- Keeps a brake wheel in place along a robot motor's shaft, while letting it slip round.
- The wheel is 2.5 thick, with a hub of Ø31 and a bore of Ø23. It stands against a shoulder of the shaft and is held by a friction ring on a Ø22 seat.
- A magnetic encoder ring of Ø25 is fixed on the shaft, its face 3.6 from that shoulder.
- The wheel may move 0.2 mm at most along the shaft.
- It slips only when the brake stops a turning motor, from up to 3000 rpm.
- Four per arm, 1,600 a year.

Between wheel and encoder ring there is 3.6 - 2.5 = 1.1 mm. A flat washer 1 mm thick fills it but for 0.1, so the wheel can slip without being pinched and can't wander off its friction ring.

I cut it by laser from 1 mm sheet, so the sheet's own thickness sets the play, together with the wheel's. Both have to be measured first, because either can vary by as much as that 0.1: wheel and spacer together must come to 3.45 to 3.55, which leaves 0.05 to 0.15 of play. Stainless 304 is hardly magnetic, which I want right beside an encoder's magnet, and it needs no coating. Tumbling takes the burr off the edges.

The bore is Ø22.3, loose on the Ø22 seat. The outside is Ø26: it overlaps the wheel's hub by 1.5 mm all round outside its Ø23 bore, and rests against the encoder ring's face.

CAD program (CadQuery, mm):

```python
"""Wheel spacer. Lies behind the brake wheel, which it keeps within 0.1 of the shaft's shoulder. z = 0 is its face toward the wheel, 2.6 from that shoulder."""

import cadquery as cq

WHEEL_SPACER_D, WHEEL_SPACER_T = 26, 1
shaft_d = 25
brake_seat = shaft_d - 3

spacer = (
    cq.Workplane("XY")
    .circle(WHEEL_SPACER_D / 2)
    .circle((brake_seat + 0.3) / 2)
    .extrude(WHEEL_SPACER_T)
)

result = spacer
```
